Two insulated TO-220 transistors, 12 mm apart and 10.2 wide, lose 3 W each on a crowded power board and need cooling in air of about 4 m/s that flows along their row. Their backs share one upright plane, each with a 3.2 mm hole 15.9 above the board and a 2.6 thick tab, clamped by an M3 x 8 screw; two solder pins, 2 mm thick with a 2.2 knurl that is pressed 5 deep into the cooler, 18 apart, centred on the pair and 2.25 behind that plane, carry the cooler 2.5 above the board. Behind the plane a choke begins at 10.5 mm, along the row another cooler stands 14 mm from the pair's middle, and a film roof lies 30 above the board. Yearly need: 60,000.

Extruded 6063-T6 gives the fins for the price of a saw cut, and they run with the air. Each piece is sawn to 24 mm, then drilled and tapped.

The web is 4.5 thick. That gives nine turns of M3 and leaves 1.25 of metal on each side of the pin holes. Eight fins, 1 thick with 1.7 gaps, reach 4 beyond the web. The total depth of 8.5 keeps 2 mm from the choke.

The screws end 0.9 behind the web, so the fins part there: one gap is 3.2 wide, centred on the threads 13.4 up. The section is 21.4 high.

Fins and web offer about 27 cm² to the air. At some 50 W/m²K, 6 W makes 6 / (0.0027 x 50) = 44 K. That is warm but bearable for the transistors, and has to be measured.

CAD program (CadQuery, mm):

```python
"""Half-bridge sink. z = 0 is its underside, 2.5 above the board; y = 0 is the plane of the transistors' backs; x = 0 is a sawn end, 12 from the pair's middle."""

import cadquery as cq

M3 = 3
SINK_Y = 38
SINK_WEB = 4.5
FIN = 1
FIN_PITCH = 2.7
FINS_BELOW = 5
SCREW_GAP = 3.2
SINK_SCREW_Z = (FINS_BELOW - 1) * FIN_PITCH + FIN + SCREW_GAP / 2
SINK_PIN = 2
SINK_PIN_DEPTH = 6
SINK_PIN_END = 3
BRIDGE_SINK = (76, 24, ("Q2", "Q3"), 8, 8.5)
BARRIER_X = 53.5
PITCH = 2.54
LEAD_ROW = -2.9
FET_LEADS = [(-PITCH, LEAD_ROW, 0.9), (0, -6.7, 0.9), (PITCH, LEAD_ROW, 0.9)]
PARTS = {
    "L1": ((132.8, 18.5), [(5, -6.5, 1), (-5, -6.5, 1), (-5, 6.5, 1), (5, 6.5, 1)]),
    "K1": ((109.2, 21), [(3.8, -9, 1), (3.8, 1.2, 1), (3.8, 8.8, 1), (-3.8, -9, 1)]),
    "D1": ((147, SINK_Y), [(x, LEAD_ROW, 1.1) for x in (-12.5, -2.5, 5, 12.5)]),
    "L2": ((86, 65), [(9.5, 9.5, 1.3), (9.5, -9.5, 1.3)]),
    "Q1": ((124, SINK_Y), FET_LEADS),
    "D2": ((108, SINK_Y), FET_LEADS[::2]),
    "C5": ((104.2, 71), [(0, -5, 1.2), (0, 5, 1.2)]),
    "Q2": ((82, SINK_Y), FET_LEADS),
    "Q3": ((94, SINK_Y), FET_LEADS),
    "T1": ((BARRIER_X, 62), [(12.5, -7, 1.1), (12.5, -14, 1.1), *[(-12.5, y + v, 1.9) for y in (-12, 0, 12) for v in (0, -3.6, 3.6)]]),
    "T2": ((BARRIER_X, 18), [(7.5, 2, 0.8), (7.5, 6.5, 0.8), (7.5, -6, 0.8), (7.5, -2.5, 0.8), (-7.5, -4, 0.8), (-7.5, 4, 0.8)]),
    "L3": ((31.3, 24.3), [(0, 3.5, 3), (0, -3.5, 3)]),
    "J5": ((99, 9.1), [((k - 6.5) * PITCH, 0, 0.7) for k in range(14)]),
}


def make_heat_sink(x, length, carried, fins, width):
    levels = [k * FIN_PITCH + (k >= FINS_BELOW) * (SCREW_GAP + FIN - FIN_PITCH) for k in range(fins)]
    plates = (
        cq.Workplane("YZ")
        .pushPoints([(0, z) for z in levels])
        .rect(width, FIN, centered=False)
        .extrude(length)
    )
    sink = (
        cq.Workplane("XY")
        .box(length, SINK_WEB, levels[-1] + FIN, centered=False)
        .union(plates)
        .edges("|X and (not <Y)")
        .fillet(0.4)
    )
    screws = (
        cq.Workplane("XZ")
        .pushPoints([(PARTS[ref][0][0] - x, SINK_SCREW_Z) for ref in carried])
        .circle(M3 / 2)
        .extrude(-SINK_WEB)
    )
    pins = (
        cq.Workplane("XY")
        .pushPoints([(px, SINK_WEB / 2) for px in (SINK_PIN_END, length - SINK_PIN_END)])
        .circle(SINK_PIN / 2)
        .extrude(SINK_PIN_DEPTH)
    )
    return sink.cut(screws).cut(pins)


result = make_heat_sink(*BRIDGE_SINK)
```
